This is the first link of a robot finger, between knuckle and second joint. Thirty a year, for index, middle and ring fingers of both hands alike.

Put the datum on the knuckle's pin: z up the hand, x toward its back. The second joint is at z -38. Both pins are 2 mm and lie along y; a knurled end, 2.13 mm over a length of 2.5 mm, grips each in its fork. The palm's fork is 12.6 mm wide, and its back wall ends 4 mm above the pin. The next link's root is 7 mm wide with a 7.2 mm radius. Fingers stand 17.5 mm apart.

The knuckle bends 0 to 80 degrees toward the palm, the second joint 12 to 92. The finger must not fold backward more than 2 degrees past open.

A 0.7 mm closing line with 30 N passes at x -5, y -1.5. On the y +1.5 side, an opening cord ends in this link at x 5, one coupling cord crosses it, and another starts in it. In the ring finger, a punch must reach the neighbours' pin at z -5.

The link is small and full of cord channels, which no cutter could reach in one set-up; tough resin prints them all at once.

It is 15.5 mm wide, so neighbouring fingers stay 2 mm apart, and 14.4 mm thick. The root is a 12 mm tongue that turns freely on its pin through a 2.3 mm hole. The far end is a fork 7.6 mm wide with cheeks about 4 mm thick, and its 2.05 mm hole holds the next pin.

A square heel on the tongue's back meets the palm's wall 2 degrees past open, so the finger can't fold backward even with slack lines.

The closing line has its own channel, open toward the palm at both ends and bridged between them, with lips rounded to 2.5 mm where it leaves for each joint. The other cords share the second lane. The crossing one runs from the palm's side at the root to the back at the fork, which makes the second joint follow the first. Knots sit in a 3.2 mm pocket. A 1.4 mm hole at z -5 passes the punch.

CAD program (CadQuery, mm):

```python
"""Proximal."""

from math import asin, degrees, radians, sqrt, tan
import cadquery as cq

CURL_RANGE = (0, 80)
PLAY = 0.3
KNUCKLE_Z = {"little": -88, "ring": -98, "middle": -103, "index": -103}
FINGER_R, FINGER_W, ROOT_TONGUE, TONGUE, TENDON_R = 7.2, (15.5, 14.6, 14), 12, 7, 5
TENDON_HOLE = 1.3
LANE = 1.5
LIP_R = 2.5
LIP_BEYOND = 3
ANCHOR_X, ANCHOR_R, THROAT = {"palm": 2.5, "link": 0.8, "thumb": -3}, 1.5, (5.5, 30, 6)  # where a crossed cord leaves a fork, over what radius; its throat's depth, flare and radius
PUNCH_HOLE = 1.4
KNOT_POCKET = 3.2
HINGE_PIN = 2
PIN_HOLE = 2.05
PROXIMAL = 38
FORK_END, HEEL_PAST = 0.55, 2  # a fork's back wall ends this share of the radius before its pin; the next link's heel meets it so many degrees past open


def side_view(y, width):
    """An x z workplane, from which an extrusion by width is centred on y."""
    return cq.Workplane("XZ", origin=(0, y + width / 2, 0))


def bore(d, width, z=0):
    """A pin's hole along y."""
    return side_view(0, width).center(0, z).circle(d / 2).extrude(width)


def lip_at(r):
    """From a hinge to where the closing line's lips start, the same on both sides, so that each bends it by half of the hinge's angle."""
    return r + LIP_BEYOND


def closing_way(tendon, lips, top, end):
    """The closing line's channel from top to end. It is open toward the palm, but for the bridge between the two lips' heights, whose ends are rounded."""
    wall, (upper, lower) = -tendon - TENDON_HOLE / 2, lips
    plane = side_view(-LANE, TENDON_HOLE)
    bridge = (
        plane.moveTo(wall - 2 * tendon, (upper + lower) / 2)
        .rect(4 * tendon, upper - lower + 2 * LIP_R)
        .extrude(TENDON_HOLE)
        .edges("|Y and >X")
        .fillet(LIP_R)
    )
    channel = (
        plane.polyline([(-3 * tendon, end), (wall + TENDON_HOLE, end), (wall + TENDON_HOLE, top), (-3 * tendon, top)])
        .close()
        .extrude(TENDON_HOLE)
    )
    return channel.cut(bridge)


def anchor_way(r, x, start):
    """From its knot at start, a crossed cord comes out of a fork at x, over a rounded edge, and so lies on the next link's drum from the top. The hinge is at the origin."""
    (x0, z0), half, floor = start, TENDON_HOLE / 2, r + 0.9
    foot = x + (x0 - x) * (r - 1 - floor) / (z0 - floor)
    return (
        side_view(LANE, TENDON_HOLE)
        .polyline([(x0 - half, z0), (x - half, floor), (x - 4, floor), (x - 4, r - 1), (foot + half, r - 1), (x0 + half, z0)])
        .close()
        .extrude(TENDON_HOLE)
        .edges("|Y")
        .edges(cq.selectors.NearestToPointSelector((x - half, LANE, floor)))
        .fillet(ANCHOR_R)
    )


def swing_room(r, toward, y, width):
    """What the next segment sweeps round a hinge, in x z; toward is 1 if the piece itself lies above the hinge, -1 if below."""
    reach = 3 * r
    plane = side_view(y, width)
    room = (
        plane.polyline([
            (-reach, -toward * reach),
            (reach, -toward * reach),
            (reach, toward * r * FORK_END),
            (0, toward * r * FORK_END),
            (0, toward * (r + 0.9)),
            (-reach, toward * (r + 0.9)),
        ])
        .close()
        .extrude(width)
    )
    return room.union(plane.circle(r + PLAY).extrude(width))


def knot_depth(r):
    return r + 4


def heel(r, width, opened):
    """The square corner on a tongue's back, which keeps its hinge from folding backward; opened is the hinge's angle with the hand open."""
    return (
        cq.Workplane("XY")
        .box(r, width - r, r * FORK_END, centered=(False, True, False))
        .rotate((0, 0, 0), (0, 1, 0), HEEL_PAST - opened)
    )


def segment_root(link, r, tongue, tendon):
    """The tongue at z = 0 with a groove for each lane, whose floor is the cords' drum. The closing line has the -y lane to itself; the holes of the other open into a pocket for the cords' knots."""
    groove = TENDON_HOLE + 0.2
    for side in (-1, 1):
        link = link.cut(swing_room(r, -1, side * (2 * r + tongue / 2) / 2, 2 * r - tongue / 2))
        plane = side_view(side * LANE, groove)
        drum = plane.circle(tendon - 0.45).extrude(groove)
        link = link.cut(plane.moveTo(0, r - 1).rect(4 * r, 2 * r + 2).extrude(groove).cut(drum))
    cord_hole = (
        cq.Workplane("XY", origin=(tendon, LANE, -knot_depth(r)))
        .circle(TENDON_HOLE / 2)
        .extrude(knot_depth(r))
    )
    pocket = (
        cq.Workplane("YZ", origin=(-2 * r, LANE + 0.5, -knot_depth(r)))
        .circle(KNOT_POCKET / 2)
        .extrude(2 * r + tendon + 1)
    )
    return link.cut(cord_hole).cut(pocket).cut(bore(HINGE_PIN + PLAY, 4 * r))


def crossing(length, tendon):
    """The crossed cord's way through a segment, from the palm's side of one groove to the back of the next."""
    half, (knee, flare, bend), wall = sqrt(length ** 2 / 4 - tendon ** 2), THROAT, TENDON_HOLE / 2
    return (
        side_view(LANE, TENDON_HOLE)
        .polyline([
            (wall, -half),
            (wall, half),
            (-wall, half + knee),
            (-wall - 2 * knee * tan(radians(flare)), half + knee),
            (-wall, half - knee),
            (-wall, -half),
        ])
        .close()
        .extrude(TENDON_HOLE)
        .edges("|Y")
        .edges(cq.selectors.NearestToPointSelector((-wall, LANE, half - knee)))
        .fillet(bend)
        .rotate((0, 0, 0), (0, 1, 0), -degrees(asin(2 * tendon / length)))
        .translate((0, 0, -length / 2))
    )


def segment(length, r, width, tongue, tendon, opened):
    link = (
        side_view(0, width)
        .center(0, -length / 2)
        .slot2D(length + 2 * r, 2 * r, 90)
        .extrude(width)
        .faces("|Y")
        .edges()
        .fillet(r * 0.5)
    )
    link = link.union(heel(r, width, opened))
    link = segment_root(link, r, tongue, tendon)
    link = link.cut(swing_room(r, 1, 0, TONGUE + 2 * PLAY).translate((0, 0, -length)))
    link = link.cut(closing_way(tendon, (-lip_at(r), lip_at(r) - length), 0, -length))
    link = link.cut(crossing(length, tendon))
    # the second crossed cord starts here
    link = link.cut(anchor_way(r, ANCHOR_X["link"], (-tendon, length - knot_depth(r))).translate((0, 0, -length)))
    link = link.cut(bore(PIN_HOLE, 2 * width, -length))
    # lets a punch through the ring finger, to the pin of its neighbours
    return link.cut(bore(PUNCH_HOLE, 2 * width, KNUCKLE_Z["middle"] - KNUCKLE_Z["ring"]))


result = segment(PROXIMAL, FINGER_R, FINGER_W[0], ROOT_TONGUE, TENDON_R, CURL_RANGE[0])
```
